Behind the track tensioner of a small robot, a spring needs something firm to push against. This part is that anchor, and it also guides the tensioner's plunger.

1. It stands on a 10 mm frame plate. Two M8 x 25 countersunk screws come through the plate from behind, 19 mm above and below the plunger's axis.
2. The plunger's 15.95 mm shank slides through it by 8 mm, on an axis parallel to the plate and 16 mm off it.
3. A spring of 31 mm outside diameter presses on its front face. A circlip on the shank rests against its back face, 20 mm behind. At the end of the 8 mm, a 20 mm shoulder on the plunger meets the front face.
4. The spring gives 900 N at rest and 1.4 kN with the plunger pushed in.
5. Mud, rain and knocks from stones in the track.
6. 100 a year.

A plain block is enough, so it is sawn from 32 × 20 mm flat bar of 6061, 56 mm long. Only the holes need machining. The bar's 20 mm side is the distance between spring and circlip, and its 32 mm side stands out from the plate and backs the whole 31 mm spring.

The spring pushes 16 mm off the plate: 1.4 kN × 16 mm = 22 N·m, which tips the block over its 20 mm foot. With the screws 10 mm from the edge, they share 2.2 kN, a light load for two M8. A stone can drive the plunger's shoulder onto the block, and then the load isn't limited to the spring's. How hard that knock is isn't known, but at 5 kN the screws would share 8 kN, which two M8 still carry.

Their threads are 18 mm deep and run past the plunger's bore, so the spacing matters: 19 - 4 - 8 leaves 7 mm of metal between them. Another 5 mm remains outside each thread.

The bore is reamed to 16 mm for a free slide, and the block is anodised.

CAD program (FreeCAD, mm):

```python
"""Tension lug.

Its foot lies on z = 0, against the frame plate, and z points away from the plate.
The plunger runs along x, with the spring at -x; y is upright on the robot.
"""

import FreeCAD as App
import Part
from FreeCAD import Vector

FRONT, REAR = -1, 1
ENDS = (FRONT, REAR)
PITCH = {3: 0.5, 4: 0.7, 5: 0.8, 6: 1, 8: 1.25, 10: 1.5, 12: 1.75}
HULL_X = 150
FRAME_T = 10
FRAME_X = HULL_X + FRAME_T
LUG_BLOCK, LUG_BORE, LUG_SCREW_STEP, LUG_THREAD = (20, 56, 32), 16, 19, (8, 18)
ADJUSTER_X = FRAME_X + LUG_BLOCK[2] / 2


def tapped(shape, places, d, depth):
    """Blind tapped holes at the given places, drilled two pitches deeper."""
    for at in places:
        shape = shape.cut(Part.makeCylinder(d / 2, depth, at))
        shape = shape.cut(Part.makeCylinder(round(d - PITCH[d], 1) / 2, depth + 2 * PITCH[d], at))
    return shape


length, width, height = LUG_BLOCK
block = Part.makeBox(length, width, height, Vector(-length / 2, -width / 2, 0))
block = tapped(block, [Vector(0, end * LUG_SCREW_STEP, 0) for end in ENDS], *LUG_THREAD)
block = block.cut(
    Part.makeCylinder(LUG_BORE / 2, length + 2, Vector(-length / 2 - 1, 0, ADJUSTER_X - FRAME_X), Vector(1, 0, 0))
)

result = block
Part.show(result)
```
